Please design the rear closure of a small air cylinder that also houses its spring. Everything is measured from the joint with the cylinder body, rearwards unless stated.

The body is 50 × 30 mm with a Ø26 mouth, 7.5 mm deep, and two M4 threads at 20.5 mm either side of the axis. Air enters the mouth through a 2 mm duct centred 6 mm inside. The retracted piston must stop 4 mm inside the mouth, on its Ø22 skirt, whose spring recess is Ø18.5 and 3 mm deep.

The spring is 18 mm outside and 60 mm long when free, with a rate of 3.1 N/mm. It must be 33 mm long with the piston back. The body lies on a flat arm 15 mm below the axis, which continues under this piece.

Pressure reaches 8 bar. The piston comes back 1.2 million times a year. 200 pieces a year.

The spring's length sets the depth. Of its 33 mm, 7 lie inside the cylinder, so the pocket goes 26 mm back from the joint. A Ø19 bore gives the coil 0.5 mm a side. The block is 31 mm long, which leaves a 5 mm floor, and keeps the body's 50 × 30 mm outline so that it lies on the arm too.

A Ø26 spigot, 4 mm long, centres the cap. Its end face is the piston's stop and stays 1 mm short of the air duct. A groove near the joint takes an O-ring of 1.5 mm cord.

At 8 bar the air pushes with 0.8 × 531 = 425 N and the spring with 84 N, so each of two M4 screws carries about 254 N. Their heads sink into the rear face, in counterbores of only Ø7.5. Ø10 would reach 25.5 mm from the axis and so break 0.5 mm out of the block's sides, each counterbore leaving a sharp-edged gap 4.4 mm wide. Ø7.5 still takes the 7 mm heads and leaves a 0.75 mm wall.

It is milled from 6061-T6 flat bar and hard anodised, which suits the stop face that the piston strikes.

The part in build123d (millimetres):

```python
"""Spring cap."""

from typing import NamedTuple
from build123d import *

FRONT, REAR, RIGHT, LEFT, UP, DOWN = (0, 1, 0), (0, -1, 0), (1, 0, 0), (-1, 0, 0), (0, 0, 1), (0, 0, -1)
PITCH = {2: 0.4, 2.5: 0.45, 3: 0.5, 4: 0.7, 5: 0.8, 6: 1, 8: 1.25}  # ISO metric coarse
DRILL_POINT = 0.3  # length of a 118 degree point over its diameter
LEAD = 0.3  # lead-in chamfer of small fits
PILOT_PLAY = 0.04  # a turned pilot is so much under its recess; more than j6 or h7 would leave


class Holes(NamedTuple):
    """Like holes in one face. kind: drill, tap, ream or flat (square bottom). way: out of the face."""
    kind: str
    d: float
    depth: float
    places: list
    way: tuple
    through: bool = False
    counterbore: tuple = None  # diameter, depth
    countersink: float = 0  # diameter at the face, 90 degrees
    core: float = 0  # depth of the core hole, where it goes on beyond the thread

    @property
    def drill_d(self):
        return {"tap": round(self.d - PITCH.get(self.d, 0), 2), "ream": round(self.d - 0.2, 1)}.get(self.kind, self.d)

    @property
    def drill_depth(self):
        beyond = {"tap": 1.6 * PITCH.get(self.d, 0), "ream": 0.6}.get(self.kind, 0)
        return self.core or self.depth + (0 if self.through else beyond)

    @property
    def mouth(self):
        return self.countersink or (self.d + 2 * LEAD if self.kind == "ream" else 0)


class Step(NamedTuple):
    """One diameter of a turned piece from y0 to y1, with 45 degree chamfers c0 and c1 at these ends."""
    d: float
    y0: float
    y1: float
    c0: float = 0
    c1: float = 0


CORD_DEPTH = 1.25
CORD_GROOVE = 2
GRIPPER_W, GRIPPER_H, GRIPPER_CHAMFER = 50, 30, 1.2
CAP_L = 31
MOUTH_D = 26
CAP_SCREW_X = 20.5
CAP_SPIGOT_L, SPRING_SEAT = 4, -26
CAP_SPIGOT = [Step(MOUTH_D - PILOT_PLAY, 0, CAP_SPIGOT_L, 0, 0.4)]
CAP_GROOVE = Step(MOUTH_D - 2 * CORD_DEPTH, 0.8, 0.8 + CORD_GROOVE)
CAP_POCKET = [Step(19, SPRING_SEAT, CAP_SPIGOT_L, 0, LEAD)]
CAP_HOLES = Holes("drill", 4.5, CAP_L, [(sx * CAP_SCREW_X, -CAP_L, 0) for sx in (1, -1)], REAR, True, (7.5, 4.5))  # takes the 7 mm heads and leaves 0.75 to the block's sides


def across(y):
    """A sketch plane across the axis at y: its x is x, its y is z, and it extrudes toward the rear."""
    return Plane.XZ.offset(-y)


def contour(steps, inside=False):
    """The (diameter, y) corners of turned steps, with their chamfers."""
    grow, points = (2 if inside else -2), []
    for d, y0, y1, c0, c1 in steps:
        points += [(d + grow * c0, y0), (d, y0 + c0)] if c0 else [(d, y0)]
        points += [(d, y1 - c1), (d + grow * c1, y1)] if c1 else [(d, y1)]
    return points


def half_section(points):
    with BuildSketch(mode=Mode.PRIVATE) as sketch:
        Polygon(*[(d / 2, y) for d, y in points], align=None)
    return sketch.sketch


def turned(steps):
    """Adds a round body."""
    revolve(half_section([(0, steps[0].y0), *contour(steps), (0, steps[-1].y1)]), Axis.Y)


def bored(steps):
    """Takes out a stepped bore."""
    revolve(half_section([(0, steps[0].y0), *contour(steps, inside=True), (0, steps[-1].y1)]), Axis.Y, mode=Mode.SUBTRACT)


def grooved(groove, to_d):
    """Takes out a groove from its floor to the diameter to_d."""
    revolve(half_section([(groove.d, groove.y0), (to_d, groove.y0), (to_d, groove.y1), (groove.d, groove.y1)]), Axis.Y, mode=Mode.SUBTRACT)


def facing(place, way):
    """The place of something whose own y points along way."""
    turn = {FRONT: (0, 0, 0), REAR: (0, 0, 180), RIGHT: (0, 0, -90), LEFT: (0, 0, 90), UP: (90, 0, 0), DOWN: (-90, 0, 0)}
    return Location(place, turn[way])


def drilled(*sets):
    """Takes out sets of holes."""
    for holes in sets:
        if holes.counterbore:
            wide, deep = holes.counterbore
            points = [(wide, 0), (wide, -deep), (holes.d, -deep)]
        else:
            points = [(holes.mouth, 0), (holes.d, (holes.d - holes.mouth) / 2)] if holes.mouth else [(holes.d, 0)]
        points.append((holes.d, -holes.depth))
        if holes.through or holes.kind == "flat":
            points.append((0, -holes.depth))
        else:
            if holes.drill_d < holes.d:
                points += [(holes.drill_d, -holes.depth), (holes.drill_d, -holes.drill_depth)]
            points.append((0, -holes.drill_depth - DRILL_POINT * holes.drill_d))
        tool = Solid.revolve(half_section([(0, 0), *points]).face(), 360, Axis.Y)
        with Locations(*[facing(place, holes.way) for place in holes.places]):
            add(tool, mode=Mode.SUBTRACT)


def gripper_outline():
    with BuildSketch(mode=Mode.PRIVATE) as sketch:
        Rectangle(GRIPPER_W, GRIPPER_H)
        chamfer(sketch.vertices(), GRIPPER_CHAMFER)
    return sketch.sketch


with BuildPart() as cap:
    extrude(across(0) * gripper_outline(), CAP_L, dir=REAR)
    turned(CAP_SPIGOT)
    grooved(CAP_GROOVE, MOUTH_D)
    bored(CAP_POCKET)
    drilled(CAP_HOLES)

result = cap.part
```
